This shell surrounds a robot's right knee drive and is what the robot kneels on. The knee axis is the datum; u runs outward along it, and angles run from straight below towards the back.

- Drive: 84 diameter, u −20 to 34, but only 79 between u −1 and 17, with an M3 thread in its side at u −6, 60°.
- Thigh frame: a ring of radius 45.3 at u −24 to −20, and from 135 to 280° a cup of the same radius, on to u −13.3. A neck enters from above, 3.5 to 38.5 ahead of the axis, and cables enter beside it up to u 16.
- A 3 mm lead crosses to the drive's outer end at 150°. A 2.5 mm cable runs down the front between shell and drive, and leaves at the inner end at about 300°.
- Outer cap: starts at u 28.2, rim bore 91.3, with barbs reaching in to 89.6 within 2.05 of its edge.
- Shin: turns round the shell at a radius of 48.8; the rim of its inner cap turns at u −24.6.
- Kneeling: up to 245 N on one knee, about 40° behind straight below.
- 100 a year.

Kneeling decides the section. The drum has a radius of 48 and a 2.4 wall, which alone would span a 3.6 mm gap to the drive. So from 0 to 80° a solid land fills it to within 0.3 of the housing's two full-diameter bands. When the robot kneels, the wall gives that much and the load passes into the metal.

One M3 countersunk screw holds the drum to the drive's side. Its head lies 1.5 below the surface, clear of the floor.

The top is open for the thigh's neck and the cables, and a small notch lets the lead over the outer lip. At u 28 a 90.8 spigot with a groove at its root takes the cap's barbs.

It is printed in PA12: land, boss, lip and groove come in one piece.

The part in CadQuery (millimetres):

```python
"""Right knee drum.

It is drawn as the left one, about the knee axis with x as u, and mirrored at the end: in the result u runs along -x. The back is +y, and z points up."""

import math
import cadquery as cq

KNEE_SET_BACK = 21
HOUSING_D = 84
HOUSING_X = -20
SIDE_SCREW_DEPTH = 14  # a tapped hole in the housing's side takes a drum cover
CLEARANCE = 3.4
SUNK_HEAD = 6.7
KNEE_R = 48
KNEE_INNER = -24
KNEE_OUTER = 28
DRUM_SCREW = 4.5  # the head of a drum cover's screw lies this far out from the housing
SCREW_ANGLE = 60  # puts the drum's screw at the back, in degrees from below
KNEE_SPIGOT = 45.4
KNEE_NECK = 17.5
KNEE_SLOT = 150  # where the knee's lead reaches the end bell's slot, in degrees from below


def turned(profile):
    """The solid of a profile (x, radius) about the knee axis."""
    return cq.Workplane("XY").polyline(profile).close().revolve(360, (0, 0, 0), (1, 0, 0))


def block(x0, x1, y0, y1, z0, z1):
    return cq.Workplane("XY", origin=(x0, y0, z0)).box(x1 - x0, y1 - y0, z1 - z0, centered=False)


def below(r, angle):
    """A point (y, z) at radius r, at an angle from below."""
    a = math.radians(angle)
    return r * math.sin(a), -r * math.cos(a)


def cap_spigot(r, bore, x0, x1):
    """What a cap snaps over: a ring of radius r from x0 to x1, with a groove at its root."""
    return turned([
        (x0 - 2, bore), (x0 - 2, r + 1), (x0, r + 1), (x0, r - 0.8), (x0 + 2.4, r - 0.8),
        (x0 + 2.4, r), (x1 - 0.6, r), (x1, r - 0.6), (x1, bore),
    ])


drum = turned([
    (KNEE_INNER, KNEE_R - 2.4), (KNEE_INNER, KNEE_R - 0.4), (KNEE_INNER + 0.4, KNEE_R),
    (KNEE_OUTER - 0.4, KNEE_R), (KNEE_OUTER, KNEE_R - 0.4),
    (KNEE_OUTER, 42.4), (KNEE_OUTER - 2, 42.4), (KNEE_OUTER - 4, KNEE_R - 2.4),
])
drum = drum.union(cap_spigot(KNEE_SPIGOT, 42.4, KNEE_OUTER, KNEE_OUTER + 4.5))

# a land that bears on the housing when it kneels
land = (
    cq.Workplane("YZ", origin=(-19, 0, 0))
    .moveTo(*below(42.3, 0))
    .lineTo(*below(KNEE_R - 1, 0))
    .threePointArc(below(KNEE_R - 1, 40), below(KNEE_R - 1, 80))
    .lineTo(*below(42.3, 80))
    .threePointArc(below(42.3, 40), below(42.3, 0))
    .close()
    .extrude(45)
)
drum = drum.union(land)

drum = drum.cut(block(-30, 16, -KNEE_NECK - 1 - KNEE_SET_BACK, KNEE_NECK + 5 - KNEE_SET_BACK, 15, 60))
drum = drum.cut(block(20, 35, -3, 3, -45.5, -41).rotate((0, 0, 0), (1, 0, 0), KNEE_SLOT))

# A drum cover's boss and hole at the housing's side; y points outward.
turn = math.radians(SCREW_ANGLE)
screw_plane = cq.Plane(
    origin=(HOUSING_X + SIDE_SCREW_DEPTH, *below(HOUSING_D / 2 + DRUM_SCREW, SCREW_ANGLE)),
    xDir=(1, 0, 0),
    normal=(0, math.cos(turn), math.sin(turn)),
)
boss_top = KNEE_R - 1.2 - HOUSING_D / 2 - DRUM_SCREW
boss = (
    cq.Workplane(screw_plane)
    .polyline([(0, 0.05 - DRUM_SCREW), (5.5, 0.05 - DRUM_SCREW), (5.5, boss_top), (0, boss_top)])
    .close()
    .revolve(360, (0, 0, 0), (0, 1, 0))
)
head, shank = SUNK_HEAD / 2, CLEARANCE / 2
sunk = (
    cq.Workplane(screw_plane)
    .polyline([(0, 15), (head, 15), (head, 0), (shank, shank - head), (shank, -DRUM_SCREW), (0, -DRUM_SCREW)])
    .close()
    .revolve(360, (0, 0, 0), (0, 1, 0))
)
drum = drum.union(boss).cut(sunk)

result = drum.mirror("YZ")
```
